Inside the bellows of a variable vacuum capacitor, on its air side, a sliding 17.97 mm stainless shaft carries an electrode that must keep a 0.3 mm gap to its counterpart at 5 kV, and this part guides the shaft through a million 20.5 mm strokes, greased, at up to 125 °C. Depths count from its top face, where a 20 mm nut flange lands with 110 N: a cap with a 21 mm bore is centred on it and has its flat underside at 2.5 mm, a fixed plate offers a 30.6 mm bore and a 34.6 mm recess with its floor at 4.5 mm, the bellows leaves 33 mm, and the shaft's carrier rises to 59.1 mm. The electrode's far edge hangs at 104.6 mm, where 0.04 mm of sideways play is allowed, and the yearly need is 2,000.

What counts is how little the electrode can swing on the end of its shaft. Phosphor bronze runs well on greased stainless steel, and turning lets the rim's seat and the reamed bore be cut in one chucking, so they stand square.

The 18 mm bore leaves 0.03 mm of play. The guide is 57 mm long, which keeps 2.1 mm from the carrier at its highest. With about 56 mm engaged, the electrode's far edge can move 0.015 + 0.03 × 47.6/56 = 0.04 mm. A guide half as long would allow 0.1 mm and bring the field to about 25 kV/mm.

The body is 30 mm across. Its 6 mm wall is stiff, and it runs 1.5 mm inside the folds, close enough to take up their heat.

A 34 mm rim, 2 mm thick, lies in the plate's recess with 0.3 mm to shift each way, so the gap can be evened before clamping. Above it a 20.97 mm spigot centres the cap, and its end face is the nut's lower stop.

The model, in FreeCAD:

```python
"""Guide."""

import FreeCAD as App
import Part
from FreeCAD import Vector

EDGE = 0.3  # broken edges
GUIDE_D, GUIDE_BORE, GUIDE_L, SLIDE_PLAY = 30, 18, 57, 0.03  # over 2000 N/mm at the electrode, against 280 N/mm of side pull at 5 kV
RIM_D = 34
RIM_T = 2
SPIGOT_H = 2.5
CAP_BORE = 21


def boss(d, z0, z1):
    """A cylinder on the axis of the part being built."""
    return Part.makeCylinder(d / 2, z1 - z0, Vector(0, 0, z0))


def rims(part, *places):
    """The round edges at each (diameter, height)."""
    return [edge for edge in part.Edges if isinstance(edge.Curve, Part.Circle) for d, z in places
            if abs(2 * edge.Curve.Radius - d) < 1e-4 and abs(edge.Curve.Center.z - z) < 1e-4]


guide = boss(CAP_BORE - SLIDE_PLAY, -SPIGOT_H, 0)
guide = guide.fuse(boss(RIM_D, -SPIGOT_H - RIM_T, -SPIGOT_H))
guide = guide.fuse(boss(GUIDE_D, -GUIDE_L, -SPIGOT_H - RIM_T))  # close under the folds, to take their heat
guide = guide.cut(boss(GUIDE_BORE, -GUIDE_L, 0)).removeSplitter()
guide = guide.makeChamfer(EDGE, rims(guide, (CAP_BORE - SLIDE_PLAY, 0), (GUIDE_D, -GUIDE_L), (GUIDE_BORE, -GUIDE_L)))

result = guide
Part.show(result)
```
